- Small gear on the motor that turns a robot's cargo door; runs indoors, a few turns per trip, without upkeep.
- Datum: the motor shaft's axis and the large gear's underside.
- Large gear: glass-filled nylon, 108 teeth to the full circle, module 1.5, 20°, profile shift −0.3, 8 wide. Centre distance 90; wanted ratio 9 to 1; backlash 0.3 in all, half of it already taken from the large gear.
- Shaft: 8 mm with a flat that leaves 7, flat from −5 to 7; the shaft ends at 7.
- The motor's bracket ends at −6.1.
- Torque: 0.5 N m in use, 2.2 N m when someone pulls at the locked door.
- It must come off the shaft for service.
- 2,000 a year.

A ratio of 9 against 108 teeth means 12 teeth, and so few would be undercut. The large gear's shift of −0.3 leaves +0.3 for this one, which just avoids it: (17 − 12) / 17 = 0.29. The centre distance stays 90.

The 2.2 N m case puts about 240 N on a tooth. Steel carries that easily, and it wears little against nylon. Free-cutting 11SMnPb30 turns and hobs well.

The toothed rim is 8 wide, level with its mate. Below it a hub 5 long ends 1.1 above the bracket. The hub is 15 across, just under the tooth roots at 15.15, so the hob runs out freely over it.

The bore is 8.03 with a flat, so the shaft's flat carries the torque. An M3 set screw through the hub presses on that flat and only keeps the gear from sliding. The teeth are 0.15 thinner than nominal, this gear's half of the backlash.

The part in build123d (millimetres):

```python
"""Pinion."""

import math
from build123d import *

MODULE = 1.5
PINION_TEETH = 12
PINION_SHIFT = 0.3
BACKLASH = 0.3
PINION_W, PINION_HUB, PINION_BORE, PINION_SCREW_Z = 8, (15, 5), 8.03, -2.5
WORM_SHAFT = 8  # output shaft's diameter
WORM_FLAT = 7  # shaft across its flat
DOWN = (Align.CENTER, Align.CENTER, Align.MAX)


def tan(degrees):
    return math.tan(math.radians(degrees))


def polar(r, degrees):
    return r * math.cos(math.radians(degrees)), r * math.sin(math.radians(degrees))


def peg(at, way, d, length, draft=0.0):
    """A round boss or hole that starts d across and widens by its draft."""
    plane = Plane(at, z_dir=way)
    return Solid.make_cone(d / 2, d / 2 + length * tan(draft), length, plane) if draft else Solid.make_cylinder(d / 2, length, plane)


def teeth(count, first, number, shift):
    """Edges of involute teeth, from the one centred at the angle first, counterclockwise."""
    pitch = MODULE * count / 2
    base, root, tip = pitch * math.cos(math.radians(20)), pitch + (shift - 1.25) * MODULE, pitch + (shift + 1) * MODULE

    def half(r):
        pressure = math.acos(min(base / r, 1))
        return math.degrees(((math.pi + 4 * shift * tan(20)) * MODULE - BACKLASH) / 4 / pitch + tan(20) - math.radians(20) - math.tan(pressure) + pressure)

    edges, radii = [], (max(base, root), pitch + shift * MODULE, tip)
    for a in (first + 360 * k / count for k in range(number)):
        for s in (-1, 1):
            edges.append(Edge.make_three_point_arc(*[polar(r, a + s * half(r)) for r in radii]))
            if base > root:
                edges.append(Edge.make_line(polar(root, a + s * half(root)), polar(base, a + s * half(root))))
        edges.append(Edge.make_line(polar(tip, a - half(tip)), polar(tip, a + half(tip))))
        edges.append(Edge.make_line(polar(root, a + half(root)), polar(root, a + 360 / count - half(root))))
    if number < count:
        edges += [Edge.make_line((0, 0), polar(root, first + 360 * k / count - half(root))) for k in (0, number)]
    return edges


def pinion_bore():
    """The flat of the motor's shaft carries the torque."""
    with BuildSketch() as bore:
        Circle(PINION_BORE / 2)
        with Locations((0, WORM_FLAT - WORM_SHAFT + PINION_BORE / 2)):
            Rectangle(PINION_BORE, PINION_BORE, align=(Align.CENTER, Align.MIN), mode=Mode.SUBTRACT)
    return bore.sketch


with BuildPart() as pinion:
    with BuildSketch():
        make_face(teeth(PINION_TEETH, 0, PINION_TEETH, PINION_SHIFT))
    extrude(amount=PINION_W, dir=(0, 0, 1))
    Cylinder(PINION_HUB[0] / 2, PINION_HUB[1], align=DOWN)
    extrude(pinion_bore(), amount=PINION_W, both=True, mode=Mode.SUBTRACT)
    add(peg((0, 0, PINION_SCREW_Z), (0, 1, 0), 3, PINION_HUB[0]), mode=Mode.SUBTRACT)  # set screw on the shaft's flat

result = pinion.part
```
